The nose wheel of a 58 kg aircraft hangs on a trailing fork with a shock absorber. We need the leg between these and the steering spindle.

Datum: the leg's top, on the upright steering axis. From above comes a steel spigot, 14 mm across and 32 mm long, which must turn the leg. The fork pivots 40 mm ahead and 253 mm below, on a 10 mm pin in two flanged plastic bushes, 12 mm outside with 1 mm flanges. The fork leaves 21.4 mm for leg and flanges. The shock's upper eye takes an M6 screw 28 mm behind and 54 mm below; its clevis is 19.3 mm wide inside. The clevis's floor, 13.7 mm from front to rear, lies 19 mm down the shock from that screw. The shock runs down and forward, 7° off upright with the fork down and 11° with it fully up.

The axle is 31 mm behind and 317 mm below. It pushes up with 600 N and back with 200 N. Mud and rain reach everything. We need 24 a year.

All the joints lie in one upright plane, so a thick plate can carry them. I laser-cut its outline from 6061-T6. The holes are drilled, and those for the spigot, the pin and the bushes reamed: a laser can't hold a press fit, nor cut a clean 4 mm hole through 19 mm.

The width needs care. The clevis allows 19.3 mm and the fork 19.4 mm between flanges. Rolled 19.05 mm plate may come out thicker, so the leg is faced to 18.9 mm and can't jam either.

The leg slants forward to the pivot, with a short lug behind for the shock. Below that lug it bends with about 31 N·m. On a section some 28 mm wide that makes only 13 MPa.

The shock's clevis sets how low the lug may hang. The corner where the lug's underside meets the leg lies 74 mm below the top, which leaves 1.3 mm of air with the fork fully up. With that corner at 78 mm, the front edge of the clevis's floor would cut 1.1 mm into the underside.

The top is the tight spot. The 14 mm bore leaves 2.45 mm of wall on each side. The bore is 34 mm deep, so the whole spigot can share the 82 N·m that arrives there. A 4 mm cross hole, 16 mm down, takes a pin that locks the two for steering. Side knocks on that thin wall still have to be tested.

The model, in CadQuery:

```python
"""Nose leg."""

import cadquery as cq

STEER_Y = -681
FORK_PIVOT = (-721, 113)
SHOCK_TOP = (-653, 312)
LEG_T, LEG_TOP = 18.9, 366
SPIGOT_D = 14
SPINDLE_IN = 32
CROSS_PIN = 4

LEG_PIN = 16  # from the top to the cross pin
LEG_PIVOT_D, LEG_LUG_D = 12, 6.1
LEG_PIVOT, LEG_LUG = [(y - STEER_Y, z - LEG_TOP) for y, z in (FORK_PIVOT, SHOCK_TOP)]


def leg_outline():
    """About the top of the steering axis: x runs aft, y up."""
    (px, py), (lx, ly) = LEG_PIVOT, LEG_LUG
    return [(-14, 0), (-14, -44), (px - 14.5, py - 13), (px + 11, py - 13), (9, ly - 20), (lx + 8, ly - 7), (lx + 8, ly + 7), (14, ly + 18), (14, 0)]


leg = (
    cq.Workplane("XY")
    .polyline(leg_outline())
    .close()
    .extrude(LEG_T)
    .edges("|Z")
    .fillet(7)
    .faces(">Z")
    .workplane(origin=(0, 0, LEG_T))
    .pushPoints([LEG_PIVOT])
    .hole(LEG_PIVOT_D)
    .pushPoints([LEG_LUG])
    .hole(LEG_LUG_D)
    .pushPoints([(0, -LEG_PIN)])
    .hole(CROSS_PIN)
)

spigot_bore = (
    cq.Workplane("XY", origin=(0, 0, LEG_T / 2))
    .polyline([(0, 0), (0, -SPINDLE_IN - 2 - 0.3 * SPIGOT_D), (SPIGOT_D / 2, -SPINDLE_IN - 2), (SPIGOT_D / 2, 0)])
    .close()
    .revolve(360, (0, 0, 0), (0, 1, 0))
)

result = leg.cut(spigot_bore)
```
